An insect trap fires at a load of about 1 mN, and an operator must be able to shift that point while the trap stands armed. A soft compression spring holds the trigger: moving its upper seat by 0.014 mm changes the load by 1 mN. Your part turns a set screw's travel into that movement.

With x from the trigger's vertical axis and z from the bench: the spring is 3.4 outside and 3.0 inside, stands on the axis and pushes up at z 12 with at most 0.55 N. A 2.5 stem slides through its middle and must not be touched. A 1 mm pivot pin crosses at x 6, z 11.8. The screw, M2 with a flat tip, points toward the axis at z 17.8; its tip is at x 9.4 and moves 0.5 either way.

Round the axis there is a bore of 5.4 with its ceiling at z 13.6. From there a slot 2.2 wide leads outward to x 10.8; its floor is at z 10, and from x 3.7 on it is open at the top. Five a year.

The spring and the screw act at right angles, so a bell crank on the pin does the job. Both arms are 6 long, which passes the screw's travel on one to one: 1 mN is 0.014 of an M2's 0.4 pitch, or 13°. That is fine enough for fingers on a key, and no reduction is needed.

It is a small shape with a thin ring, which resin printing makes in one piece; the pivot hole is drilled to 1.1 afterwards.

The ring is 4.8 across and 1.0 thick, and clears the 5.4 bore by 0.3. A 3.6 recess, 0.3 deep, centres the spring. The 3.0 hole leaves 0.25 round the stem, enough for a tilt of 5° each way.

The body is printed 2.2 wide, as wide as the slot, and then rubbed down until it swings freely in its own slot with 0.05 a side; the ring then moves less than 0.1 sideways. The usual 0.2 a side would be too loose: with the pivot's play, the ring could move 0.3, until it met the bore, and the stem has only 0.25, so the lever could rub on it. The spring always presses the leg against the screw, so play in the pivot doesn't upset the setting.

CAD program (CadQuery, mm):

```python
"""Trim lever. x runs from the trigger's axis toward the screw, z up from the bench."""

import cadquery as cq

PRINT_PLAY = 0.2
GLUE_GAP = 0.05
PIN_D = 1
SEAT_D = 3.4
SEAT_Z = 12
TRIM_D = 2
TRIM_Z = 17.8
PIVOT_X, PIVOT_Z, LEVER_W, LEVER_H, LEG_X, LEG_T = 6, 11.8, 2.2, 2.4, 9.4, 1.2  # printed as wide as its slot, and rubbed down to 0.05 a side
RING_D, RING_BORE, RING_T, RING_RECESS = 4.8, 3, 1, 0.3  # the lever's seat for the spring


low, high, ring_low = PIVOT_Z - LEVER_H / 2, PIVOT_Z + LEVER_H / 2, SEAT_Z - RING_RECESS
lever = (
    cq.Workplane("XZ")
    .polyline([
        (RING_BORE / 2, ring_low), (RING_D / 2, ring_low), (PIVOT_X - LEVER_H, low), (LEG_X, low), (LEG_X, TRIM_Z + 0.3 * TRIM_D), (LEG_X - LEG_T, TRIM_Z + 0.3 * TRIM_D),
        (LEG_X - 1.5 * LEG_T, high), (PIVOT_X - LEVER_H / 2, high), (RING_D / 2, ring_low + RING_T), (RING_BORE / 2, ring_low + RING_T),
    ])
    .close()
    .moveTo(PIVOT_X, PIVOT_Z)
    .circle(PIN_D / 2 + GLUE_GAP)
    .extrude(LEVER_W / 2, both=True)
)

ring_plane = cq.Workplane("XY", origin=(0, 0, ring_low))
lever = (
    lever
    .union(ring_plane.circle(RING_D / 2).extrude(RING_T))
    .cut(ring_plane.circle(RING_BORE / 2).extrude(RING_T))
    .cut(ring_plane.circle((SEAT_D + PRINT_PLAY) / 2).extrude(RING_RECESS))
)

result = lever
```
